- Anchors the outer end of a hoist's brake-closing spring to the shaft, and gives the user something to hold while turning the surrounding handwheel.
- Datum: a shoulder at the end of the shaft's hexagon, z outward. The hexagon is 13.5 mm across flats; beyond the datum the shaft is M8 and 13 mm long.
- An M8 lock nut, 13 mm across flats and 9.2 mm high, goes on with a socket.
- Behind, a loose cam on the same hexagon ends at z -2.5 and must not slide off.
- Handwheel: a cup of about 60.7 mm bore here, with its edge at z 14. It turns round this part.
- Spring: coils up to z -0.8; its 1.8 mm leg runs parallel to the shaft, 26.25 mm from the axis, and ends at z 5.5.
- The spring turns it with up to 460 N mm.
- Outdoor use, -30 to +45 °C. 6,000 a year.

The holder needs a lid over the spring, a key on the shaft and something to grip. These join in one drafted shape, so it is die cast in A380 and powder-coated. The hexagon hole and both clamped faces of the web are masked and stay bare: a coat of 0.06 to 0.1 mm on each flat would take 0.12 to 0.2 mm of the 0.2 mm of play on the shaft, and under the nut it would creep.

The lid is a disc 59 mm across and 2.5 mm thick, which turns freely in the cup and covers the spring. A bar 9 mm wide and 57.5 mm long crosses it, high enough for finger and thumb. The disc alone is too thin to hold the spring's leg, so the leg's hole runs 6.5 mm deep, up into the bar. The leg pushes there with 460/26.25 = 17.5 N.

In the middle, a 2 mm web is clamped between nut and shoulder. Below it, a hexagon hole 2.2 mm deep takes the turning load. The hub behind ends 0.3 mm from the cam and keeps it in place.

The nut sits in a 19.4 mm recess, which leaves 2.2 mm round its corners for the socket.

The model, in build123d:

```python
"""Spring holder. z = 0 is the back of its hub, 2.2 mm behind the shaft's shoulder, with z outward.

Sizes ending in _Z count from the plane of the hoist's chain, where the shoulder is at 96.
"""

from math import hypot
from build123d import *

UP = (Align.CENTER, Align.CENTER, Align.MIN)
PLAY = 0.3
CAM_Z = 76
CAM_T = 17.5
CAM_R = 13
KEY_FLATS = 13.5
NUT_Z = 98
SHAFT_M = 8
FREE_COIL_R = 26
FREE_BEND = 3.6
LEG_R, LEG_HOLE, LEG_DEPTH = hypot(FREE_COIL_R, FREE_BEND), 2.4, 6.5  # the spring leg's distance from the axis; its hole's nominal diameter, and depth
HOLDER_R, HOLDER_FACE, HOLDER_T, BAR_H, BAR_W, BOSS_R, RECESS_R = 29.5, 5.2, 2.5, 9, 9, 12.5, 9.7
HOLDER_Z, HOLDER_WEB = CAM_Z + CAM_T + PLAY, 2  # the nut clamps the web on the shaft's shoulder
DRAFT = 6


def outline(corners):
    """A face from corners (x, y) or (x, y, radius)."""
    with BuildSketch() as face:
        with BuildLine():
            Polyline([c[:2] for c in corners], close=True)
        make_face()
        for x, y, r in (c for c in corners if len(c) == 3):
            fillet(face.vertices().sort_by_distance((x, y, 0))[0], r)
    return face.sketch


def turned(profile):
    """A round body about z from corners (r, z)."""
    with BuildPart() as body:
        with BuildSketch(Plane.XZ):
            add(outline(profile))
        revolve()
    return body.part


def pad(face, height, edge, angle=DRAFT):
    """A drafted pad with a rounded top edge."""
    with BuildPart() as body:
        extrude(face, height, dir=(0, 0, 1))
        draft(body.faces().filter_by(Plane.XY, reverse=True), Plane.XY, angle)
        fillet(body.edges().group_by(Axis.Z)[-1], edge)
    return body.part


def hex_hole(flats, corner=0.8):
    with BuildSketch() as hole:
        RegularPolygon(flats / 2, 6, major_radius=False, rotation=30)
        fillet(hole.vertices(), corner)
    return hole.sketch


def bored(profile, bore):
    return turned([(bore / 2, profile[0][1]), *profile, (bore / 2, profile[-1][1])])


def key_hole():
    return hex_hole(KEY_FLATS + 0.2)


def leg_hole():
    return Pos(LEG_R, 0, HOLDER_FACE - HOLDER_T) * bored([(LEG_HOLE / 2 + 0.4, 0), (LEG_HOLE / 2 - 0.1, LEG_DEPTH)], 0)


with BuildPart() as holder:
    add(turned([(0, 0), (CAM_R - 1, 0), (CAM_R, HOLDER_FACE - HOLDER_T), (HOLDER_R, HOLDER_FACE - HOLDER_T), (HOLDER_R - 0.1, HOLDER_FACE), (BOSS_R, HOLDER_FACE),
                (BOSS_R - 0.5, HOLDER_FACE + BAR_H, 0.8), (0, HOLDER_FACE + BAR_H)]))
    for width, height in ((BAR_W, BAR_H - 2), (BAR_W / 2, BAR_H - 0.9)):  # the bar and the ridge along it
        with BuildSketch(mode=Mode.PRIVATE) as bar:
            RectangleRounded(2 * HOLDER_R - 1.5, width, 1.5)
        with Locations((0, 0, HOLDER_FACE)):
            add(pad(bar.sketch, height, 0.6, 3))
    floor = NUT_Z - HOLDER_Z
    with Locations((0, 0, floor)):
        Cone(RECESS_R, RECESS_R + 0.5, HOLDER_FACE + BAR_H - floor, align=UP, mode=Mode.SUBTRACT)
    extrude(Pos(0, 0, floor - HOLDER_WEB) * key_hole(), -floor, taper=-1, mode=Mode.SUBTRACT)
    Hole(SHAFT_M / 2 + 0.2)
    add(leg_hole(), mode=Mode.SUBTRACT)

result = holder.part
```
